This is the front slope of the left roof section on an outdoor switchgear house, 40 houses a year. It must shed rain in front of the joint at the front wall's top. Datum: the wall's left front corner at ground level, x right, y back, z up.

- It covers x 0 to 2560. Its top rises from z 2370 at the front eave to z 2408 at the ridge, y 990.5, where the rear slope meets it.
- The front wall's face is y 0 and its top z 2330. Below the roof, a rain hood on the wall, from z 2275 down to 2180, stands out 108 mm and throws the water clear of the doors.
- A gable plate closes the left end. At x 2560 a cover strip 60 mm wide bridges the gap to the next section.
- Three rafters support it, with webs at x 710, 1624 and 2538.
- Lifting eyes on the first two rafters, 80 mm wide and 3 mm thick, stand up through it at y 510.5. The section is lifted by them.

One sheet with one bend does the job. Mild steel of 3.04 mm is laser cut as a blank of about 2560 × 1050 mm and bent down along the front, then welded to rear slope, gable and rafters and painted.

The front rim hangs from z 2370 to 2312. It lies outside the wall and laps its top by 18 mm, so water drips off in front of the joint. The rim stands out only 3 mm, so some water runs on down the wall, as far as the rain hood. The slope is only 38 mm in 994 mm, about 2.2°; the sheet therefore has no lap or screw in its surface.

The only openings are two slots for the lifting eyes, 3.64 × 81 mm. They leave 0.3 mm beside each eye and 0.5 mm at its ends, little enough to be welded shut.

The ridge edge is cut square and butt-welded to the other slope. The sheet weighs about 64 kg, so it is handled with a hoist.

CAD program (CadQuery, mm):

```python
"""Near front roof."""

import math
import cadquery as cq

T = 3.04  # 11 gauge sheet, bent with an inside radius of one thickness
EDGE_BREAK = 0.25  # on pieces too large to tumble, cut edges that a hand meets are sanded off before the coat
SWITCH_BAY = 680
BAY = 914
FEEDERS = 5
BAY_LINES = [SWITCH_BAY + BAY * i for i in range(FEEDERS + 1)]
DEPTH = 1981
ROOF_RIM = 2312
ROOF_EAVE = 2370
ROOF_RIDGE = 2408
ROOF_SEAM = 2560
ROOF_SLOPE = (ROOF_RIDGE - ROOF_EAVE) / (DEPTH / 2 + T)
LAP = 32  # half of a rafter's foot, which is centred on its bay line; the web stands at its right edge
SLING_Y = [DEPTH / 2 + s * 480 for s in (-1, 1)]
SLING_W = 80
LIFTING_LINES = [BAY_LINES[k] for k in (0, 1, 3, 5)]  # two rafters of each section carry them


def roof_z(y):
    """Top of the roof."""
    return ROOF_RIDGE - ROOF_SLOPE * abs(y - DEPTH / 2)


top = DEPTH / 2 - T * ROOF_SLOPE
stretch = math.hypot(1, ROOF_SLOPE)
inner_eave = roof_z(0) - T * stretch

# Bent sheet, with the ridge end cut square to the slope
roof = (
    cq.Workplane("YZ")
    .polyline([
        (top, roof_z(top)),
        (-T, ROOF_EAVE),
        (-T, ROOF_RIM),
        (0, ROOF_RIM),
        (0, inner_eave),
        (top + T * ROOF_SLOPE / stretch, roof_z(top) - T / stretch),
    ])
    .close()
    .extrude(ROOF_SEAM)
)
roof = roof.edges(cq.selectors.NearestToPointSelector((ROOF_SEAM / 2, -T, ROOF_EAVE))).fillet(2 * T)
roof = roof.edges(cq.selectors.NearestToPointSelector((ROOF_SEAM / 2, 0, inner_eave))).fillet(T)

# Slots for the lifting eyes, seal-welded round the eyes
eyes = [(x + LAP - T / 2, 0) for x in LIFTING_LINES if x < ROOF_SEAM]
on_roof = cq.Plane(
    origin=(0, SLING_Y[0], roof_z(SLING_Y[0])),
    xDir=(1, 0, 0),
    normal=(0, -ROOF_SLOPE, 1),
)
roof = roof.cut(cq.Workplane(on_roof).pushPoints(eyes).box(T + 0.6, SLING_W + 1, 4 * T))


def is_bend(edge):
    """Edges where the bend at the eave runs into the flat sheet."""
    center = edge.Center()
    return center.y < 3 * T and center.z > ROOF_EAVE - 3 * T


# Deburr the long cut edges
result = (
    roof.edges()
    .filter(lambda e: e.Length() > 45 and not is_bend(e))
    .chamfer(EDGE_BREAK)
)
```
